When a contactor closes, an armature of about 70 g strikes the fixed magnet core, and two soft pads behind the core have to take the blow, a million times, in a cabinet at up to 40 °C and close to a warm coil. Each pad lies in a round cup of 5.6 mm inside diameter with a rim 0.8 mm high, and the core's flat back stands 2 mm above the cup's floor. The pads must also press the core forward at rest, so that it cannot rattle; 600,000 are needed a year.

The pad has to be under pressure before the blow comes, so it must be thicker than its 2 mm gap. I cut plain discs from 2.5 mm NBR sheet with a steel-rule die; a flat disc needs no mould.

In place the disc is squeezed by 0.5 mm, a fifth of its thickness, which keeps the core pressed forward. Rubber keeps its volume, so a 5 mm disc grows to about 5 x √(2.5 / 2) = 5.6 mm and just fills the cup.

Above the 0.8 mm rim, 1.2 mm of rubber is free to bulge under the blow. How well it keeps its spring over a million blows is to be tested.

CAD program (OpenSCAD, mm):

```openscad
// Cushion.

$fn = 96;

CUSHION_D = 5;
CUSHION_T = 2.5;

cylinder(d = CUSHION_D, h = CUSHION_T);
```
